A gripper body tilts between the two cheeks of its bracket, and is locked by hand with screws. Design the pivot for one side; both sides take the same piece, 2,400 a year.

Datum: the body's side face z = 0, z outward, tilt axis in the centre. The wall is 8.5 mm thick here, with a 12 mm reamed bore, four blind M3 threads at 10.3 mm radius (45° to the horizontal) and two 3 mm dowels at the same radius on the horizontal. The cheek's inner face is at z 5, its end has a 23 mm radius, and a slot 12 mm wide and 3 mm deep, with a 2 mm radius along the edge of its floor, ends on the axis. Two countersunk M4 screws come through the cheek at 17.5 mm radius, 15° and 165° from the horizontal.

It must lock every 30° over ±90° and hold 11 N m. On one side a 2.2 mm harness in an 8 mm grommet passes through the axis and goes on in a groove 4.4 mm deep in the cheek; on the other an 8 mm core plug shuts the bore. The bore joint must be IP54.

Pivot, spacer and lock share one axis, so I turn them as one piece of 7075.

The ring has a 23 mm radius like the cheek and is 4.92 mm thick, which leaves 0.08 mm of play for sliding the bracket on. Twelve M4 threads at 17.5 mm radius give the 30° steps, and two always face the cheek's screws. The lock is positive: 11 N m / (2 × 17.5 mm) = 314 N on each screw.

The axle stands 2 mm proud of the ring, to sit in the cheek's slot. Its chamfer is 0.4 mm deep but 0.8 mm long along the axis, to clear the radius of the slot's floor. If it were only 0.4 mm long, it would start 1.52 mm deep in the slot, where that radius leaves a half width of 5.93 mm for an axle of 5.97 mm radius, and the axle wouldn't go in. This one starts 1.12 mm deep, or 1.2 mm once the cheek's screws have drawn the play shut, and there the half width is still 5.99 mm. Inward, a 4.5 mm spigot centres the piece in the wall. Its groove is 0.8 mm deep for an O-ring of 1 mm cord, a squeeze of 20%.

Four countersunk M3 screws hold the ring down; the two dowels take the torque, 11 N m / (2 × 10.3 mm) = 534 N each, or 76 MPa. The 8 mm bore runs right through for the grommet or the plug and leaves 1.2 mm of wall under the seal groove.

The model, in build123d:

```python
"""Trunnion. Index ring and hollow axle in one. The cheek screws go into two of its twelve threads and lock the tilt."""

from math import cos, radians, sin, tan
from typing import NamedTuple
from build123d import *

PITCH = {2: 0.4, 2.5: 0.45, 3: 0.5, 4: 0.7}
LEAD_IN = 0.3
DRILL_POINT = 140
SLIP = 0.02
UP = (0, 0, 1)
HANGING = (Align.CENTER, Align.CENTER, Align.MAX)
SIDES = (1, -1)


class Holes(NamedTuple):
    """Like holes in one face. kind: drill, flat (flat-bottomed), ream or tap; out points out of the face."""
    kind: str
    d: float
    depth: float
    out: tuple
    at: list
    through: bool = False
    sink: float = 0
    pitch: float = 0

    @property
    def lead(self):
        return self.pitch or PITCH[self.d]

    @property
    def core_depth(self):
        return self.depth + 2 * self.lead


def polar(radius, angle):
    return radius * cos(radians(angle)), radius * sin(radians(angle))


CHEEK_IN = 35
CHEEK_R = 23
INDEX_R, INDEX_STEP = 17.5, 30
CHEEK_PLAY = 0.08
AXLE_D = 12
AXLE_L = 2
TRUNNION_BORE, TRUNNION_R = 8, 10.3
SPIGOT_D = 12
SPIGOT_L = 4.5
SEAL_GROOVE_D = 10.4
SEAL_GROOVE_W = 1.4
SEAL_Z = -2.3
NECK_W = 60
INDEX = [polar(INDEX_R, INDEX_STEP * (k + 0.5)) for k in range(360 // INDEX_STEP)]
TRUNNION_H = CHEEK_IN - NECK_W / 2 - CHEEK_PLAY
TRUNNION_INDEX = Holes("tap", 4, TRUNNION_H, UP, [(*p, TRUNNION_H) for p in INDEX], True)
TRUNNION_SCREWS = Holes("drill", 3.4, TRUNNION_H, UP, [(*polar(TRUNNION_R, 45 + 90 * k), TRUNNION_H) for k in range(4)], True, 7)
TRUNNION_DOWELS = Holes("ream", 3 + SLIP, TRUNNION_H, UP, [(s * TRUNNION_R, 0, TRUNNION_H) for s in SIDES], True)


def seat(point, out):
    return Plane(point, z_dir=out).location


def seats(holes, lift=0):
    """The places of screws or pins in these holes, lifted along the axis."""
    return [seat(p, holes.out) * Pos(0, 0, lift) for p in holes.at]


def drill(*groups):
    """Cuts the holes into the part that is being built."""
    for holes in groups:
        r, mouth = holes.d / 2, holes.sink / 2 or (holes.d / 2 + LEAD_IN) * (holes.kind == "ream")
        with Locations(*seats(holes)):
            Cylinder(r, holes.depth, align=HANGING, mode=Mode.SUBTRACT)
            if mouth:
                Cone(r / 2, mouth, mouth - r / 2, align=HANGING, mode=Mode.SUBTRACT)
            if holes.kind == "tap" and not holes.through:
                core = r - holes.lead / 2
                Cylinder(core, holes.core_depth, align=HANGING, mode=Mode.SUBTRACT)
                with Locations((0, 0, -holes.core_depth)):
                    Cone(0, core, core / tan(radians(DRILL_POINT / 2)), align=HANGING, mode=Mode.SUBTRACT)


def span(x0, x1, y0, y1, radius=0, mode=Mode.ADD):
    """A rectangle between two x and two y, in the sketch that is being built."""
    with Locations(((x0 + x1) / 2, (y0 + y1) / 2)):
        if radius:
            RectangleRounded(abs(x1 - x0), abs(y1 - y0), radius, mode=mode)
        else:
            Rectangle(abs(x1 - x0), abs(y1 - y0), mode=mode)


def figure(points, mode=Mode.ADD):
    """A polygon through the points, in either sense."""
    area = sum(a[0] * b[1] - a[1] * b[0] for a, b in zip(points, [*points[1:], points[0]]))
    Polygon(*(points if area > 0 else points[::-1]), align=None, mode=mode)


def turned(profile):
    """The half section (radius, z) of a round piece."""
    with BuildSketch(Plane.XZ) as section:
        figure(profile)
    return section.sketch


SPIGOT_R, AXLE_R, AXLE_END = SPIGOT_D / 2 - 0.02, AXLE_D / 2 - 0.03, TRUNNION_H + AXLE_L
TRUNNION_INNER = [(SPIGOT_R - 0.4, -SPIGOT_L), (SPIGOT_R, 0.4 - SPIGOT_L), (SPIGOT_R, 0), (CHEEK_R - 0.8, 0), (CHEEK_R, 0.8)]
# The axle's chamfer is longer than deep, to clear the radius along the floor of the cheek's slot
TRUNNION_OUTER = [(AXLE_R - 0.4, AXLE_END), (AXLE_R, AXLE_END - 0.8), (AXLE_R, TRUNNION_H), (CHEEK_R - 0.8, TRUNNION_H), (CHEEK_R, TRUNNION_H - 0.8)]
TRUNNION_WAY = Holes("ream", TRUNNION_BORE, AXLE_END + SPIGOT_L, UP, [(0, 0, AXLE_END)], True, TRUNNION_BORE + 2)

with BuildPart() as trunnion:
    revolve(turned([(0, -SPIGOT_L), *TRUNNION_INNER, *TRUNNION_OUTER[::-1], (0, AXLE_END)]), Axis.Z)
    with BuildSketch(Plane.XZ):
        span(SEAL_GROOVE_D / 2, SPIGOT_D, SEAL_Z - SEAL_GROOVE_W / 2, SEAL_Z + SEAL_GROOVE_W / 2)
    revolve(axis=Axis.Z, mode=Mode.SUBTRACT)
    drill(TRUNNION_WAY, TRUNNION_INDEX, TRUNNION_SCREWS, TRUNNION_DOWELS)

result = trunnion.part
```
